A 15 W underwater lamp needs a dry body that also gets rid of its heat, down to 300 m in fresh or salt water. Lengths run forward from the rear face. A clamp grips a Ø38 mm barrel between 19 and 42 mm. The rear closes with a plug, Ø23.9 × 12 mm, that has its own O-ring for a 24 mm bore and three 3.4 mm holes 15.5 mm from the axis. In front, a flat-backed glass lens, Ø36.5 mm, seals on a 28 × 2 mm O-ring at 60 mm and is held by a ring with an M38 × 1 internal thread. Inside go a 25 mm LED board with two screw holes 9 mm from the axis and, at 90° to them, a 5 mm wide notch for the leads that reaches in to 6.5 mm from the axis, a 26 mm reflector 14.3 mm high, and a driver 16 × 12 × 16 mm, whose leads must reach the LED. We make 40 a year.

Heat and pressure both point to aluminium. 6061-T6 is turned and bored from both ends, and anodised.

A 6 mm web is left between the bores. The LED board is screwed to its front and the driver sits behind it, so the web carries the heat out to the wall. From the LED's 4 mm radius to the bore it drops about 0.17 K/W, or 3 K at 15 W. The clamp covers most of the wall round the web, so heat also runs back some 22 mm along the barrel to wetted metal. Through the wall's 682 mm² that adds at most 0.19 K/W, or another 3 K. A 4 mm hole passes the leads.

The rear bore is 24 mm and 38 mm deep, with a lead-in for the plug's seal. The 7 mm wall there has room for three M3 threads. The front bore is 26 mm and 16 mm deep, for board and reflector. Its 6 mm wall takes the O-ring's face groove inside the M38 × 1 thread. Hoop stress at 3 MPa is highest at this bore: 2 × 3 × 19²/(19² − 13²) = 11.3 MPa.

Four shallow flutes at the rear stop at 17 mm, so the clamp grips a plain barrel.

CAD program (FreeCAD, mm):

```python
"""Lamp housing."""

import math
import FreeCAD as App
import Part
from FreeCAD import Vector

PITCH = {2: 0.4, 2.5: 0.45, 3: 0.5, 4: 0.7, 5: 0.8, 6: 1}
DRILL_POINT = 140
EDGE, THREAD_LEAD = 0.5, 0.7  # lead-ins and broken edges
FACE_GROOVE_W = 2.7
FACE_GROOVE_DEPTH = 1.5
BOLT_DEPTH = 7
LAMP_D, LAMP_L, LAMP_REAR_BORE, LAMP_FRONT_BORE, LAMP_WEB = 38, 60, 24, 26, (38, 44)
LAMP_GROOVE_R = 15.2
LAMP_SCREW_R = 15.5
LED_SCREW_R = 9
LAMP_LEAD_IN = 1.2
LED_LEAD_HOLE = 4
FLUTE_D, FLUTE_DEPTH, FLUTE_L = 6, 1.2, 17


def polar(r, angle):
    return r * math.cos(math.radians(angle)), r * math.sin(math.radians(angle))


def circle_of(r, count, start=0):
    return [polar(r, start + 360 * k / count) for k in range(count)]


FLUTES = circle_of((LAMP_D + FLUTE_D) / 2 - FLUTE_DEPTH, 4, 45)
LAMP_SCREWS = circle_of(LAMP_SCREW_R, 3, 90)
LED_SCREWS = circle_of(LED_SCREW_R, 2)


def round_bar(d, z0, z1, at=(0, 0)):
    return Part.makeCylinder(d / 2, z1 - z0, Vector(at[0], at[1], z0))


def point_length(d):
    return d / 2 / math.tan(math.radians(DRILL_POINT / 2))


def tap_drill(d, depth):
    """Diameter and full depth of the drilled hole under a blind thread."""
    return d - PITCH[d], depth + 2 * PITCH[d]


def tapped_hole(d, depth, at):
    """A blind thread up from the rear face."""
    core, deep = tap_drill(d, depth)
    thread = round_bar(d, 0, depth, at)
    drill = round_bar(core, 0, deep, at)
    point = Part.makeCone(core / 2, 0, point_length(core), Vector(at[0], at[1], deep))
    return [thread, drill, point]


def ring_groove(r, width, z, depth):
    outer = round_bar(2 * r + width, z - depth, z)
    return outer.cut(round_bar(2 * r - width, z - depth, z))


r, rear = LAMP_D / 2, LAMP_REAR_BORE / 2

housing = round_bar(LAMP_D, 0, LAMP_L - THREAD_LEAD)
housing = housing.fuse(Part.makeCone(r, r - THREAD_LEAD, THREAD_LEAD, Vector(0, 0, LAMP_L - THREAD_LEAD)))
housing = housing.removeSplitter()

cuts = [
    round_bar(LAMP_REAR_BORE, 0, LAMP_WEB[0]),
    Part.makeCone(rear + EDGE, rear, LAMP_LEAD_IN),
    round_bar(LAMP_FRONT_BORE, LAMP_WEB[1], LAMP_L),
    ring_groove(LAMP_GROOVE_R, FACE_GROOVE_W, LAMP_L, FACE_GROOVE_DEPTH),
]
cuts += [round_bar(3, *LAMP_WEB, at) for at in LED_SCREWS]
cuts.append(round_bar(LED_LEAD_HOLE, *LAMP_WEB, (0, LED_SCREW_R)))
cuts += [round_bar(FLUTE_D, 0, FLUTE_L, at) for at in FLUTES]
for at in LAMP_SCREWS:
    cuts += tapped_hole(3, BOLT_DEPTH, at)

for tool in cuts:
    housing = housing.cut(tool)

result = housing.removeSplitter()
Part.show(result)
```
